A small race car rolls on two free front wheels, which neither drive nor steer and should be light. Each turns with a plain 3.175 mm steel axle and sits flush with its end, 71 mm from the car's middle, and its hub should begin at 59.5 mm, 0.6 mm clear of a bearing tube. A guide line runs under the axle with its top up to 15.4 mm above the track, and must not touch it. A leaning hand puts 20 N on a wheel; 6,000 a year, for hard, dry tracks.

The guide line sets the diameter. At 35 mm the axle's underside is 17.5 − 1.6 = 15.9 mm above the track, 0.5 mm over the line. A larger wheel would add mass.

With no drive to pass on, the tread needs no tyre. A rim 3 mm wide and 1.5 mm thick rolls directly on the track. The web is 2 mm thick, with five 6 mm windows that save a quarter of a gram.

The hub is much longer than the rim is wide: 11.5 mm, from the bearing's float to the axle's end. That length keeps the thin disc square on the axle, and its 3.08 mm bore grips by 0.095 mm.

Polypropylene is tough enough for the press fit. Fillets of 0.8 mm join web and hub, and a 45° slope, 0.5 mm high, leads from the web to the rim on each side.

CAD program (FreeCAD, mm):

```python
"""Front wheel."""

import math
import FreeCAD as App
import Part
from FreeCAD import Vector

PRESS_BORE = 3.08  # the wheels are pressed on the plain ends until they are flush
DRAFT = 1
HUB_D, HUB_L, BORE_CHAMFER = 6.4, 11.5, 0.3
WEB_ROOT_R = 0.8
FRONT_WHEEL_D, FRONT_RIM_W, FRONT_RIM_T = 35, 3, 1.5
FRONT_EDGE = 0.2  # the mould parts at the foot of this chamfer, off the tread
FRONT_WEB_T, WINDOWS, WINDOW_D, WINDOW_CIRCLE_R = 2, 5, 6, 9


def slope(degrees):
    return math.tan(math.radians(degrees))


def half_section(*points):
    """A closed outline of (radius, height), to be revolved about z."""
    corners = [Vector(r, 0, z) for r, z in points]
    return Part.Face(Part.makePolygon(corners + corners[:1]))


def hub_section(length, bore):
    """A hub about z = 0, drafted toward both ends, with a lead-in at each mouth."""
    end, tip = length / 2, HUB_D / 2 - length / 2 * slope(DRAFT)
    return half_section((bore / 2 + BORE_CHAMFER, -end), (tip, -end), (HUB_D / 2, 0), (tip, end), (bore / 2 + BORE_CHAMFER, end),
                        (bore / 2, end - BORE_CHAMFER), (bore / 2, BORE_CHAMFER - end))


def inside_corners(part):
    """The sharp hollow edges of a part, which a moulding has rounded."""
    return [e for e in part.Edges
            if isinstance(e.Curve, Part.Circle)
            and e.Curve.Radius < HUB_D / 2
            and abs(abs(e.CenterOfMass.z) - web) < 1e-4]


half, tread, inner, web = FRONT_RIM_W / 2, FRONT_WHEEL_D / 2, FRONT_WHEEL_D / 2 - FRONT_RIM_T, FRONT_WEB_T / 2
axis = Vector(0, 0, 1)

upper = [(PRESS_BORE / 2 + BORE_CHAMFER, web), (inner - half + web, web), (inner, half), (tread - FRONT_EDGE, half), (tread, half - FRONT_EDGE)]
wheel = half_section(*upper, *[(r, -z) for r, z in reversed(upper)]).revolve(Vector(0, 0, 0), axis, 360)
hub = hub_section(HUB_L, PRESS_BORE).revolve(Vector(0, 0, 0), axis, 360)
wheel = wheel.fuse(hub).removeSplitter()
wheel = wheel.makeFillet(WEB_ROOT_R, inside_corners(wheel))

windows = []
for i in range(WINDOWS):
    angle = math.radians(180 / WINDOWS + i * 360 / WINDOWS)
    base = Vector(WINDOW_CIRCLE_R * math.cos(angle), WINDOW_CIRCLE_R * math.sin(angle), -half)
    windows.append(Part.makeCylinder(WINDOW_D / 2, FRONT_RIM_W, base))
wheel = wheel.cut(Part.makeCompound(windows))

result = wheel
Part.show(result)
```
